Needed: the upper plate of a trolley's side beam, 24 a year. The side beam is a narrow box that holds two rail wheels, and a hoist frame stands on top of it.

Lengths run from the hoist frame's middle, heights from the wheel axles. The beam's two webs are 15 thick, with outer faces 170 apart. They run from −1262 to +1112 and end 125 high. The axles are at −1140 and +990, and the wheel flanges turn up to 115 high between the webs.

Two posts of 150 square tube with 8 mm walls stand at ±810, centred on the beam and closed at their upper ends. Each presses down with 18 kN. The trolley works over wet concrete.

Only 10 mm separates the wheel flanges from the webs' upper edges, so nothing may hang below this plate at the wheels. To do without stiffeners inside the beam, the load has to go straight from the posts into the webs.

It nearly does. The middle of a post's wall lies 71 mm from the centre line and the middle of a web 77.5 mm. Half a post's load, 9 kN over that 6.5 mm, bends a 150 mm strip of 10 mm plate to only 23 MPa.

So the top is one flat laser-cut plate in S355, 2374 × 170 × 10 mm, flush with the webs all round. A 20 mm hole under each post vents the closed tube into the side beam while it is welded, and lets any water out.

The part in OpenSCAD (millimetres):

```openscad
// Trolley top. z = 0 is the middle of its thickness, 130 above the wheel axles.

$fn = 96;

BOTH = [-1, 1];
SIDE_HALF = 85;
SIDE_T = 10;
TROLLEY_ENDS = [-1262, 1112];
FRAME_X = 810;
eps = 0.01;

function between(x0, x1, y0, y1) = [[x0, y0], [x1, y0], [x1, y1], [x0, y1]];

// An outline, t thick about z = 0.
module plate(t, outline) {
    linear_extrude(height = t, center = true)
        polygon(outline);
}

module holes(d, spots) {
    for (p = spots)
        translate(p)
            cylinder(d = d, h = SIDE_T + 2 * eps, center = true);
}

difference() {
    plate(SIDE_T, between(TROLLEY_ENDS[0], TROLLEY_ENDS[1], -SIDE_HALF, SIDE_HALF));
    holes(20, [for (s = BOTH) [s * FRAME_X, 0, 0]]);  // vents of the posts
}
```
